Water and grit can climb the front casters' stems into the electronics space. Close the top of each socket from inside the hull, by hand and without fasteners. There are two a mower, so 120,000 a year.

Heights count from the hull floor's upper face, on the stem's axis. The socket stands 4 mm high and is 18.7 in diameter, with a 0.8 mm radius at its foot. On it lies a bush flange, 18 across, up to 5. The stem turns freely, carries a 16 mm clip at 11, and ends in an 8 mm magnet whose top is at 19; it can drop 6 mm but never rises. The lid's underside is at 29. A sensor board has its edge 13 from the axis, at height 18. The hull's front wall is 12.6 from the axis at the floor, which it meets in a 2 mm radius. Nothing may touch the moving stem or weaken the magnet's field.

There are only 4 mm of socket to hold on to, so the cap grips by stretch. EPDM suits that: it is elastic, lasts in damp air and does not affect a magnetic field.

The mouth is 18.2 mm inside and stretches about 2.7 % over the 18.7 mm socket. It ends 0.8 mm above the floor, clear of the radius at the socket's foot.

Above that, a plain cup with walls a little over 2 mm goes round the bush flange, clip and magnet. Its roof is 2 mm above the magnet. The outside is 22 mm across near the top, 2 mm clear of the sensor board. At the mouth it is 23 mm, or 23.4 mm once stretched, which leaves about 0.5 mm to the radius at the foot of the hull's front wall.

So short a grip could creep off, so a pip 4 mm across rises from the roof to 0.3 mm below the lid. The lid then keeps the cap on. The shape is round with no outside undercut, so a simple press mould parted at the mouth makes it.

The part in build123d (millimetres):

```python
"""Socket cap. Stretched over the caster's socket inside the hull; the lid keeps it on by its pip. The hull floor's upper face lies at z = 139."""

from build123d import *

HULL = 4
ROOT_R = 0.8
FLOOR_Z = 135
NOSE_Z = 172
FLOOR_TOP = FLOOR_Z + HULL
SOCKET_TO = 143
STEM_TOP = 155


def turned(*profile):
    """A half section (r, z) turned about z."""
    return Solid.revolve(Face(Wire.make_polygon([(r, 0, z) for r, z in profile])), 360, Axis.Z)


CAP_FOOT, CAP_TOP = FLOOR_TOP + ROOT_R, NOSE_Z - HULL - 0.3

low, top = CAP_FOOT, STEM_TOP + 7
with BuildPart() as p:
    add(turned((9.6, low), (11.5, low), (11, top - 1), (10, top), (2, top), (1.8, CAP_TOP), (0, CAP_TOP), (0, top - 2), (8.85, top - 2), (9.06, SOCKET_TO), (9.1, low + 0.5)))

result = p.part
```
